A cleaning robot dries toilet seats and basins with a small axial fan on its wrist. The fan's air leaves too slowly and swirls. We want a piece on its outlet that sends at least 25 m/s straight ahead.

The fan's frame is 40 x 40 mm, with an air way of 37 mm round a fixed hub of 20 mm. It moves 12 l/s against a pressure of 900 Pa. Its four screw holes lie on a 32 mm square. M3 button screws, with heads 5.7 mm across, pass through fan and nozzle from the front.

Everything on this wrist counts against the arm's payload, so keep it short and light. It meets splashes and disinfectant. We need 120 a year.

To reach 25 m/s with 12 l/s, the outlet may have at most 480 mm². The fan's hub already blocks the middle, so the outlet is a ring: 20 mm inside, and narrowing outside from 37 to 31 mm over a height of 8 mm. Less four thin vanes, that leaves about 414 mm², or 29 m/s. The air's dynamic pressure is then 0.6 x 29² = 500 Pa, within the fan's 900.

The vanes are 1.2 mm thick and run the full height. They take out swirl and also hold the solid middle, which has no other support.

A 2 mm flange matches the fan's frame. The cone's foot is only 39 mm across, which keeps it clear of the screw heads. Ring, vanes and flange come out of the printer as one piece in PA12; a mould wouldn't pay at this number.

The part in CadQuery (millimetres):

```python
"""Dryer nozzle."""

import cadquery as cq

DRYER = (40, 28)
DRYER_SCREWS = 32
DRYER_BORE = 37
DRYER_HUB = 20
DRYER_MOUTH = 31
DRYER_NOZZLE = 8
DRYER_FLANGE = 2
CLEAR = {2: 2.4, 2.5: 2.9, 3: 3.4, 4: 4.5, 5: 5.5, 6: 6.6, 8: 9, 10: 11}


def turned(*corners):
    """Round piece from the corners (diameter, z) of its half section."""
    return cq.Workplane("XZ").polyline([(d / 2, z) for d, z in corners]).close().revolve(360, (0, 0), (0, 1))


def make_dryer_nozzle():
    """Narrows the fan's air to a ring; four vanes take out its swirl and hold the middle."""
    flange = (
        cq.Workplane("XY")
        .box(DRYER[0], DRYER[0], DRYER_FLANGE, centered=(True, True, False))
        .edges("|Z")
        .fillet(3)
    )
    cone = turned((0, DRYER_FLANGE), (DRYER_BORE + 2, DRYER_FLANGE), (DRYER_MOUTH + 3, DRYER_NOZZLE), (0, DRYER_NOZZLE))
    ring = turned((DRYER_HUB, 0), (DRYER_BORE, 0), (DRYER_MOUTH, DRYER_NOZZLE), (DRYER_HUB, DRYER_NOZZLE))
    vane = (
        cq.Workplane("XZ")
        .polyline([(s * d / 2, z) for s, d, z in ((-1, DRYER_BORE + 1, 0), (1, DRYER_BORE + 1, 0), (1, DRYER_MOUTH + 1, DRYER_NOZZLE), (-1, DRYER_MOUTH + 1, DRYER_NOZZLE))])
        .close()
        .extrude(0.6, both=True)
    )
    nozzle = flange.union(cone).cut(ring)
    for turn in (0, 90):
        nozzle = nozzle.union(vane.rotate((0, 0, 0), (0, 0, 1), turn))
    holes = (
        cq.Workplane("XY")
        .rarray(DRYER_SCREWS, DRYER_SCREWS, 2, 2)
        .circle(CLEAR[3] / 2)
        .extrude(DRYER_NOZZLE)
    )
    return nozzle.cut(holes)


result = make_dryer_nozzle()
```
